- Job: lowest floor of a bookcase cabinet. It ties the two sides together and carries the central upright.
- Datum: middle of the front edge, on the upper face; y runs back, z up.
- Sides: inner faces at x = ±434. Pins of 8 mm stand 20 out of them at z = −8; y = 32, 192, 352 on the left and 48, 208, 368 on the right.
- Upright: 16 thick, at x = 0. Its pins reach 10 down at y = 40, 200, 360.
- Back sheet: front face at y = 394, with 3 mm screws at x = ±71, ±221, ±371, z = −8.
- Steel frame: touches at z = −16, level with the sides' lower ends. Its 4.2 mm screws reach 11.8 up at x = ±110 and ±330 (y = 32 and 368), and at x = ±24.5 (y = 200). Slots in the frame let those at y = 32 and 368 shift 2.9 forward or back as the board swells.
- Load: 200 N of books on the left half, and about 850 N from the upright, over a frame bar.
- Heated rooms, 40 to 65 % humidity. 300 a year.

The board has to fill the space between the sides and the frame, so it is 868 × 394 × 16. I use acacia, glued up from boards with the grain running from side to side. Its length then stays constant, and the moisture movement goes into its depth.

The router cuts the outline and bores the faces; a jig guides the end holes. These are 22 deep for pins that enter 20, which leaves room for glue. The upright's three holes are 10.5 deep and leave 5.5 mm of wood below.

The upright presses with 850 / (16 × 394) = 0.13 MPa, which is very little for hardwood, and the frame bar lies directly underneath. Ten pilot holes for the frame, 3 across and 13 deep, stop 3 mm short of the visible face. Six pilots in the rear edge take the back's screws at mid-thickness.

The part in FreeCAD (millimetres):

```python
"""Bottom. Its origin lies at mid-thickness, 8 below the brief's datum."""

import FreeCAD as App
import Part
from FreeCAD import Vector

WIDTH = 900
DEPTH = 400
PANEL = 16
LEFT, RIGHT = -1, 1
INNER_X = WIDTH / 2 - PANEL
CUBBY_X = (INNER_X + PANEL / 2) / 2
DOWEL_D = 8
DOWEL_Y = [40, 200, 360]
FACE_BORE, END_BORE = 10.5, 22
STAGGER = 8  # from DOWEL_Y, the left end's holes shift forward and the right end's back, to meet the sides' pins
PLY = 6
INNER_D = DEPTH - PLY
RIM_SCREWS = [-150, 0, 150]
RIM_X = [hand * CUBBY_X + step for hand in (LEFT, RIGHT) for step in RIM_SCREWS]
BACK_PILOT = (2.1, 15)
BASE_PILOT = (3, 13)
LEG = 15
TUBE = 13
RAIL_IN = (LEG + TUBE) / 2  # inner faces of the long rails
LUG_SCREW_Y = 18
LUG_X = [-330, -110, 110, 330]
BASE_SCREWS = ([(x, RAIL_IN + LUG_SCREW_Y) for x in LUG_X] + [(x, DEPTH - RAIL_IN - LUG_SCREW_Y) for x in LUG_X]
               + [(hand * (TUBE / 2 + LUG_SCREW_Y), DEPTH / 2) for hand in (LEFT, RIGHT)])


def level_panel(length, screws_x):
    """A board that is dowelled between two uprights, with the back screwed to its edge."""
    panel = Part.makeBox(length, INNER_D, PANEL, Vector(-length / 2, 0, -PANEL / 2))
    holes = []
    for end in (LEFT, RIGHT):
        for y in DOWEL_Y:
            holes.append(Part.makeCylinder(DOWEL_D / 2, END_BORE,
                                           Vector(end * length / 2, y + end * STAGGER, 0), Vector(-end, 0, 0)))
    diameter, depth = BACK_PILOT
    for x in screws_x:
        holes.append(Part.makeCylinder(diameter / 2, depth, Vector(x, INNER_D, 0), Vector(0, -1, 0)))
    return panel.cut(holes)


pilot_d, pilot_depth = BASE_PILOT

holes = [Part.makeCylinder(DOWEL_D / 2, FACE_BORE, Vector(0, y, PANEL / 2), Vector(0, 0, -1)) for y in DOWEL_Y]
holes += [Part.makeCylinder(pilot_d / 2, pilot_depth, Vector(x, y, -PANEL / 2)) for x, y in BASE_SCREWS]

result = level_panel(2 * INNER_X, RIM_X).cut(holes)
Part.show(result)
```
